A finger pushes this part upwards to unlock an adapter from its busbars. It must then stay open by itself until pushed back. Datum: the latch's axle, the floor the part runs on, the centreline.

- Latch tail: 4 mm thick, rounded end of 1.4 mm radius, centred 17 mm below the axle when locked and 18.4 mm when open, as it swings about the axle, whose centre is 10.4 mm over the floor; underside 1 mm over the floor when locked, 5.2 mm when open. A spring presses it down.
- Cheeks carrying the axle: 2.2 to 4.6 mm either side of the centreline, from 9.5 mm below the axle to 5.6 above.
- Hold-down ribs: 5.8 to 7.6 mm either side, 2.2 mm over the floor.
- Slot in the floor for the finger piece: 12 mm wide, 17 mm long, lower end 36.4 mm below the axle. The floor is 2 mm thick.
- The finger piece must not stand more than 12 mm in front of the floor's outer face.
- Finger force under 40 N; live parts nearby.
- Yearly need: 20,000.

The tail has to rise 4.2 mm, and the slot allows 14 mm of travel with a finger piece 3 mm thick. That suits a wedge at 20 degrees, gentle enough for a finger. Its toe is 0.8 mm high, so it starts just under the locked tail.

At the top of the wedge a hump 0.45 mm high is followed by a flat. The tail drops behind the hump and its spring holds the slide there, so both hands are free.

The slide is a 2 mm plate, 15.2 mm wide. Two arms run on either side of the cheeks with 0.2 mm to spare. They overlap the cheeks by only 0.5 mm when locked and by 14.5 mm when open, and pass under the hold-down ribs with another 0.2 mm. The wedge, 4 mm wide, runs between the cheeks.

The finger piece is 11.6 mm wide and stands 10 mm in front of the floor's outer face. The ends of the slot are its stops.

PA6-GF30 keeps the finger insulated from live parts. The slide is moulded in one piece and parted at its sliding face.

The part in build123d (millimetres):

```python
"""Release slide. Pushed upward, its wedge lifts the latch's tail; behind a hump it stays parked with the latch open.

Drawn locked. Upward is +Y and the front is toward -Z; the latch's axle is at y = -66, z = -12.6,
the floor that the slide runs on at z = -23 and the centreline at x = 0.
"""

from math import copysign, radians, tan
from build123d import *

DRAFT, WALL, PLAY, EDGE_R = 0.5, 1.6, 0.2, 0.7
GROOVE_Z, SHALLOW_GROOVE_Z = -12, -8.5
BASE_Z = GROOVE_Z - WALL
FRONT_Z = -25
FLOOR_T = 2
FLOOR_Z = FRONT_Z + FLOOR_T
FLOAT = 0.5
LATCH_W = 4
AXLE_D = 5
AXLE_Y = -66
TAIL_Y = -83
TAIL_Z = -20.6
TAIL_R = 1.4
AXLE_Z = SHALLOW_GROOVE_Z - WALL - AXLE_D / 2
CHEEK_X = (2.2, 4.6)
CHEEK_Y = (-75.5, -60.4)
PARKED_SWING = 13.5
SLIDE_Y, SLIDE_TRAVEL, SLIDE_T, RUNNER_X = (-102.4, -75), 14, 2, (5.8, 7.6)
THUMB_W, THUMB_T, THUMB_Z = 11.6, 3, -35
WEDGE_ANGLE, WEDGE_TOE, HUMP_L, HUMP_H = 20, 0.8, 1.4, 0.45


def span(size, centre=0):
    return centre - size / 2, centre + size / 2


def drafted(sketch, z, at, plane=Plane.XY, angle=DRAFT):
    """A sketch extruded from z[0] to z[1] with draft; it has its size at the height 'at'."""
    with BuildPart() as body:
        extrude(plane.offset(z[0]) * sketch, z[1] - z[0], dir=plane.z_dir)
        draft(body.faces() - body.faces().filter_by(plane), plane.offset(at), copysign(angle, z[1] - z[0]))
    return body.part


def pad(x, y, z, at=0, angle=DRAFT):
    """A rectangular pad, rib or pocket."""
    with BuildSketch() as plan, Locations((sum(x) / 2, sum(y) / 2)):
        Rectangle(abs(x[1] - x[0]), abs(y[1] - y[0]))
    return drafted(plan.sketch, z, at, angle=angle)


def paired(solids, about=Plane.YZ):
    return solids + [solid.mirror(about) for solid in solids]


def swung(y, z, angle):
    """Where a point of the latch goes as its nose swings down."""
    axle = Vector(AXLE_Y, AXLE_Z)
    return axle + (Vector(y, z) - axle).rotate(Axis.Z, -angle)


tail, flat = swung(TAIL_Y, TAIL_Z, PARKED_SWING), (FLOOR_Z, FLOOR_Z + SLIDE_T)
park_y, park_z = tail.X - SLIDE_TRAVEL, tail.Y - TAIL_R
toe_y = park_y + HUMP_L + (park_z + HUMP_H - FLOOR_Z - WEDGE_TOE) / tan(radians(WEDGE_ANGLE))
with BuildPart() as slide:
    add(pad(span(LATCH_W), (SLIDE_Y[0], toe_y), (FLOOR_Z, BASE_Z), FLOOR_Z))
    with BuildSketch(Plane.YZ):
        Polygon((SLIDE_Y[0], park_z), (park_y + PLAY, park_z), (park_y + HUMP_L, park_z + HUMP_H),
                (toe_y, FLOOR_Z + WEDGE_TOE), (toe_y, 0), (SLIDE_Y[0], 0), align=None)
    extrude(amount=LATCH_W, both=True, mode=Mode.SUBTRACT)
    add(pad(span(2 * RUNNER_X[1]), (SLIDE_Y[0], CHEEK_Y[0] - SLIDE_TRAVEL - FLOAT), flat, FLOOR_Z))
    add(paired([pad((CHEEK_X[1] + PLAY, RUNNER_X[1]), SLIDE_Y, flat, FLOOR_Z)]))
    add(pad(span(THUMB_W), (SLIDE_Y[0], SLIDE_Y[0] + THUMB_T), (FLOOR_Z, THUMB_Z), FLOOR_Z))
    fillet(slide.edges().group_by(Axis.Z)[0], EDGE_R)

result = slide.part
```
